Steel strap, 16 x 0.5 mm, is pushed along an open groove in a bar. A sprung flap on each side of the bar must keep the strap from falling out, yet let it go sideways out of the groove once it is pulled taut. Design the flap; one shape serves both sides.

- The bar is 25 mm wide and 35 mm high from its back, which is the datum. The groove is in the middle of the opposite face. Bars follow each other every 126 mm.
- Three studs stand out of each side, 22 mm from the back and 42 mm apart. Each has a 7 mm shank, then a shoulder of 8.8 mm that begins 5.3 mm off the bar.
- A spring of 11 mm outside diameter on each stud presses the flap to the bar with about 8 N.
- The taut strap should free itself from a pair with some 80 N.
- The strap rubs on the flap in every cycle, in a dusty hall.
- 240 flaps a year.

If the flap can rock, it needs no hinge. Its lower edge rests on the bar as a heel, the studs hold it loosely, and the springs close it. I cut it from 1.5 mm stainless sheet, bend it once, and tumble it smooth. There is no paint or plating for the strap to rub off.

The lip slants at 45 degrees, so that strap pulling outward wedges the flap aside. A square lip would simply hold the strap. Closed, the lip reaches about 5 mm past the strap's edge. The 8 mm holes let the flap rock 10 degrees on the 7 mm shanks before it meets the 8.8 mm shoulders. The lip's tip then stands about 2 mm outside the strap's edge, so the strap comes free.

With springs of 8 N it would come free too easily. Three of them press with 24 N, 16.7 mm above the heel, which makes 400 N mm. The strap's edge meets the lip 35 mm above the heel and 4.5 mm inward of it, so without friction a pair would let go at 2 x 400 / (35 + 4.5) = 20 N. With a friction of 0.3, the 35 mm count as 19 and the rubbing on the studs takes off 5: 2 x 400 / (19 + 4.5 - 5) = 43 N, about half of the 80 N asked for. So I ask the springs' designer for about 15 N each. Three then make 750 N mm, and a pair lets go at 2 x 750 / (19 + 4.5 - 5) = 81 N, or at 38 N if nothing rubs. The spring keeps its 0.9 mm wire, its four active coils and its fitted length of 17 mm, but is 27.5 mm long when free, instead of 23. Thicker wire would leave too little room round the 8.8 mm shoulder. A lip bent to 57 degrees would also reach 80 N, with the 8 N springs, but a friction of 0.5 would lock it.

The flap is 124 mm long, which leaves 2 mm to the next one. Both ends of the lip taper over 8 mm, so that an arriving strap end meets a slope and not a corner.

The part in CadQuery (millimetres):

```python
"""Strap gate: the flap. Origin on its outer face, at mid-length, where the bend begins: 35.3 mm from the bar's back.
x runs away from the bar's back, y along the bar, and z toward the bar."""

import math
import cadquery as cq

CHUTE_L = 125
CHUTE_H = 35
STUDS = (-42, 0, 42)
STUD_Z = 22
GATE_T = 1.5
GATE_LEG = 30
GATE_LIP = 13
GATE_ANGLE = 45
GATE_GAP = 0.3
GATE_HEEL, GATE_TAPER, GATE_HOLE, GATE_HOLE_SHIFT = CHUTE_H + GATE_GAP - GATE_LEG, 8, 8, 0.3

length = CHUTE_L
leg = GATE_LEG
studs = STUDS

half = length / 2 - 0.5
hinge_z = 2 * GATE_T
sin, cos = math.sin(math.radians(GATE_ANGLE)), math.cos(math.radians(GATE_ANGLE))

base_outline = (
    cq.Sketch()
    .polygon([(0, -half), (0, half), (-leg, half), (-leg, -half), (0, -half)])
    .vertices("<X")
    .fillet(3)
)
base = (
    cq.Workplane("XY")
    .placeSketch(base_outline)
    .extrude(GATE_T)
    .pushPoints([(STUD_Z - GATE_HEEL - leg + GATE_HOLE_SHIFT, y) for y in studs])
    .circle(GATE_HOLE / 2)
    .cutThruAll()
)

bend = (
    cq.Workplane("YZ")
    .moveTo(0, GATE_T / 2)
    .rect(2 * half, GATE_T)
    .revolve(GATE_ANGLE, (0, hinge_z), (-1, hinge_z))
)

lip_outline = (
    cq.Sketch()
    .polygon([(0, -half), (GATE_LIP, GATE_TAPER - half), (GATE_LIP, half - GATE_TAPER), (0, half), (0, -half)])
    .vertices(">X")
    .fillet(3)
)
lip_plane = cq.Plane(
    origin=(hinge_z * sin, 0, hinge_z * (1 - cos)),
    xDir=(cos, 0, sin),
    normal=(-sin, 0, cos),
)
lip = cq.Workplane(lip_plane).placeSketch(lip_outline).extrude(GATE_T)

result = base.union(bend).union(lip)
```
